- Inlet half of a two-stage 40 mm fan; carries its motor. 60,000 a year; V-0; air to 60 °C.
- Datum: axis and the seam with the other half; x right, z up, seen from the outlet.
- Outline: 40 mm square, 30.5 mm long, with the four holes of a standard 40 mm fan, 32 mm apart. M3 screws at (±16, 16) and (-16, -16) pull 250 N each; the fourth hole stays free.
- The other half has 1.75 mm holes, 2.2 mm deep, at (11.5, 17.4) and (-17.4, -11.5), and struts at -30°, 90° and 210°. The next piece at the inlet has 1.6 mm pegs, 1.8 mm long, at the same places.
- Motor: 21 mm base, 7 mm spigot 2.8 mm long, 15,800 rpm ±10%. Its terminals, 2.4 x 2.2 mm, reach 2.9 mm into the seat.
- Rotor: 36.6 mm; blades 3.8 to 21.8 mm from the motor's base, hub to 25.8 mm.
- Four 0.8 mm leads start at the terminals, 7.5 mm from the axis at -30°, and leave by the lower right corner. The other half's four join them there, and all eight run on to the inlet under a 0.15 mm tape, which reaches from x = 2 underneath to z = 2.5 at the side.

The motor must not rock on its seat at running speed, so stiffness picks the material: PBT-GF30 V0. The seat is 22 mm across and 3 mm deep, cored only 1 mm from the seam, which leaves a 2 mm floor. I estimate a critical speed of 21,700 rpm when warm, against 17,400 at most; a test must confirm it.

Three vanes at the other half's angles carry the seat. Two are 1.6 mm wide. The third is 4 mm, with a 2 mm channel for the four leads in two layers.

Just past the seat the bore is 37.4 mm, and it opens with its draft, so the tip gap runs from 0.43 to 0.63 mm. At the mouth the wall is about 1 mm at the flats, and 0.8 mm under the recess for a tape over the leads.

Three crush ribs centre the spigot while its glue sets. Pegs enter the other half, and holes take the next piece's. Four slides in the mould form the corner pockets.

The model, in FreeCAD:

```python
"""Inlet case."""

from math import cos, radians, sin, tan
import FreeCAD as App
import Part
from FreeCAD import Vector

DRAFT = 0.6
SLOPE = tan(radians(DRAFT))
FAN, FAN_R, FAN_LENGTH, SEAM_Y = 40, 4, 56, 25.5
TIE = 16
TIE_HOLE = 3.5
TIES = [(-TIE, TIE), (TIE, TIE), (-TIE, -TIE)]
FREE_CORNER = (TIE, -TIE)
END_FLANGE = 4.8
INLET_FLANGE = 3
BARREL_R, FLAT_HALF = 20.3, 6.2
BOSS_D, BOSS_H = 5.6, 1.8
BORE = 37.4
SPIGOT_D, GLUE_PLAY = 7, 0.15
CRUSH_R, CRUSH = 0.6, 0.03  # crush ribs centre the motor while its glue sets
SEAT_D, SEAT_T, SEAT_HOLE, WEB_W = 22, 3, SPIGOT_D + GLUE_PLAY, 1.6  # motor seat and its three vanes
SEAT_FLOOR = 2  # stiff enough to keep the motor's rocking above its top speed
PEGS, PEG_D, PEG_HOLE, PEG_L = [(11.5, 17.4), (-17.4, -11.5)], 1.6, 1.75, 1.8  # they line up each layer with the next, one way round only
LEAD_ANGLE = -30
CHANNEL = 2
NOTCH_Z, NOTCH_H = -11.3, 4
TAPE_TOP = 2.5
TAPE_UNDER = 2
TAPE_SUNK, TAPE_MARGIN = 0.2, 0.3  # the tape lies in a recess, within the 40 mm outline
TERMINAL_R, TERMINAL_L = 7.5, 2.4

ORIGIN = Vector(0, 0, 0)
AXIS = Vector(0, 1, 0)


def rod(radius, length, x=0, y=0, z=0):
    """A cylinder along the air, from y on."""
    return Part.makeCylinder(radius, length, Vector(x, y, z), AXIS)


def prism(points, length):
    """An outline of x and z, extruded along the air from y = 0."""
    corners = [Vector(x, 0, z) for x, z in points]
    return Part.Face(Part.makePolygon(corners + corners[:1])).extrude(AXIS * length)


def turned(points):
    """An outline of radius and y, revolved round the air's axis."""
    corners = [Vector(r, y, 0) for r, y in points]
    return Part.Face(Part.makePolygon(corners + corners[:1])).revolve(ORIGIN, AXIS, 360)


def polar(r, angle):
    return r * cos(radians(angle)), r * sin(radians(angle))


def rounded_block(sunk, length):
    """A block with the fan's outline, sunk under its faces."""
    side = FAN - 2 * sunk
    block = Part.makeBox(side, length, side, Vector(-side / 2, 0, -side / 2))
    return block.makeFillet(FAN_R - sunk, [e for e in block.Edges if e.BoundBox.YLength > length / 2])


def vane(width, height):
    """A drafted vane along x, with a rounded crest."""
    top = width / 2 - height / tan(radians(84))
    corners = [
        Vector(0, 0, -width / 2),
        Vector(0, 0, width / 2),
        Vector(0, height, top),
        Vector(0, height, -top),
        Vector(0, 0, -width / 2),
    ]
    blade = Part.Face(Part.makePolygon(corners)).extrude(Vector(FAN / 2, 0, 0))
    crest = [e for e in blade.Edges if e.BoundBox.XLength > FAN / 4 and e.CenterOfMass.y > height / 2]
    return blade.makeFillet(0.3 * width, crest)


def case_bore(length):
    """The air's way, round the motor's seat and its vanes. The vanes of the two cases meet back to back as streamlined struts."""
    room = turned([
        (0, 0),
        (BORE / 2 - 0.1, 0),
        (BORE / 2, SEAT_T + 0.5),
        (BORE / 2 + (length - SEAT_T) * SLOPE, length),
        (0, length),
    ]).cut(rod(SEAT_D / 2, SEAT_T))
    height = SEAT_T - 0.2
    for k, width in enumerate((CHANNEL + 2, WEB_W, WEB_W)):
        room = room.cut(vane(width, height).rotated(ORIGIN, AXIS, -(LEAD_ANGLE + 120 * k)))
    return room


def tape_recess(length):
    """A skin round the corner that carries the leads, from a depth under the fan's faces."""
    depth = length + TAPE_MARGIN
    corner = Part.makeBox(
        FAN, depth, FAN, Vector(TAPE_UNDER - TAPE_MARGIN, 0, TAPE_TOP + TAPE_MARGIN - FAN)
    )
    return rounded_block(TAPE_SUNK - 3, depth).cut(rounded_block(TAPE_SUNK, depth)).common(corner)


length = FAN_LENGTH - SEAM_Y
flange = INLET_FLANGE

# the four corner pockets between the flanges
waist = turned([
    (BARREL_R, flange),
    (30, flange - 0.3),
    (30, length - END_FLANGE + 0.3),
    (BARREL_R, length - END_FLANGE),
])
waist = waist.makeFillet(
    0.5,
    [e for e in waist.Edges if isinstance(e.Curve, Part.Circle) and abs(e.Curve.Radius - BARREL_R) < 1e-4],
)
flat = prism(
    [
        (FAN / 2 + 1, -FLAT_HALF),
        (FAN / 2 + 1, FLAT_HALF),
        (FAN / 2, FLAT_HALF),
        (FAN / 2 - 2, FLAT_HALF + 2.2),
        (FAN / 2 - 2, -FLAT_HALF - 2.2),
        (FAN / 2, -FLAT_HALF),
    ],
    length,
)
for k in range(4):
    waist = waist.cut(flat.rotated(ORIGIN, AXIS, 90 * k))

case = rounded_block(0, length)
end_face = max(case.Faces, key=lambda f: f.CenterOfMass.y)
case = case.makeChamfer(0.3, end_face.Edges).cut(waist)

# bosses round the tie screws
boss_y = length - END_FLANGE - BOSS_H
barrel = rod(BARREL_R - 0.5, BOSS_H + 0.5, y=boss_y)
for x, z in (*TIES, FREE_CORNER):
    inner = Vector(x * 0.8, boss_y, z * 0.8)
    outer = Vector(x, boss_y, z)
    out = Vector(x, 0, z).normalize() * (BOSS_D / 2)
    side = Vector(-z, 0, x).normalize() * (BOSS_D / 2)
    slot = Part.Wire([
        Part.LineSegment(inner + side, outer + side).toShape(),
        Part.Arc(outer + side, outer + out, outer - side).toShape(),
        Part.LineSegment(outer - side, inner - side).toShape(),
        Part.Arc(inner - side, inner - out, inner + side).toShape(),
    ])
    boss = Part.Face(slot).extrude(AXIS * (BOSS_H + 0.5))
    case = case.fuse(boss.cut(barrel))
case = case.removeSplitter()

case = case.cut(case_bore(length)).cut(tape_recess(length))

# holes for the motor's spigot and terminals
spigot_hole = rod(SEAT_HOLE / 2, SEAT_T)
for k in range(3):
    x, z = polar(SPIGOT_D / 2 - CRUSH + CRUSH_R, 120 * k)
    spigot_hole = spigot_hole.cut(rod(CRUSH_R, SEAT_T, x=x, z=z))
case = case.cut(spigot_hole)
terminals = Part.makeBox(
    TERMINAL_L + 0.2,
    SEAT_T,
    CHANNEL + 0.4,
    Vector(TERMINAL_R - (TERMINAL_L + 0.2) / 2, 0, -(CHANNEL + 0.4) / 2),
)
case = case.cut(terminals.rotated(ORIGIN, AXIS, -LEAD_ANGLE))

# the seat is cored from behind
core_depth = SEAT_T - SEAT_FLOOR
case = case.cut(rod(SEAT_D / 2 - 1.3, core_depth).cut(rod(SEAT_HOLE / 2 + 1.5, core_depth)))

# the leads run out in a channel
channel = Part.makeBox(
    BARREL_R + 1 - TERMINAL_R, CHANNEL - 0.1, CHANNEL, Vector(TERMINAL_R, 0, -CHANNEL / 2)
)
case = case.cut(channel.rotated(ORIGIN, AXIS, -LEAD_ANGLE))

notch = prism(
    [
        (FAN / 2, NOTCH_Z - NOTCH_H / 2),
        (FAN / 2, NOTCH_Z + NOTCH_H / 2),
        (FAN / 2 - 5, NOTCH_Z + NOTCH_H / 2 - 0.1),
        (FAN / 2 - 5, NOTCH_Z + 0.1 - NOTCH_H / 2),
    ],
    length,
).cut(rod(BARREL_R, length))
case = case.cut(notch)
for x, z in (*TIES, FREE_CORNER):
    case = case.cut(rod(TIE_HOLE / 2, length, x=x, z=z))

for x, z in PEGS:
    case = case.cut(rod(PEG_HOLE / 2, PEG_L + 0.4, x=x, y=length - PEG_L - 0.4, z=z))
    case = case.fuse(rod(PEG_D / 2, PEG_L, x=x, y=-PEG_L, z=z))

result = case.removeSplitter()
Part.show(result)
```
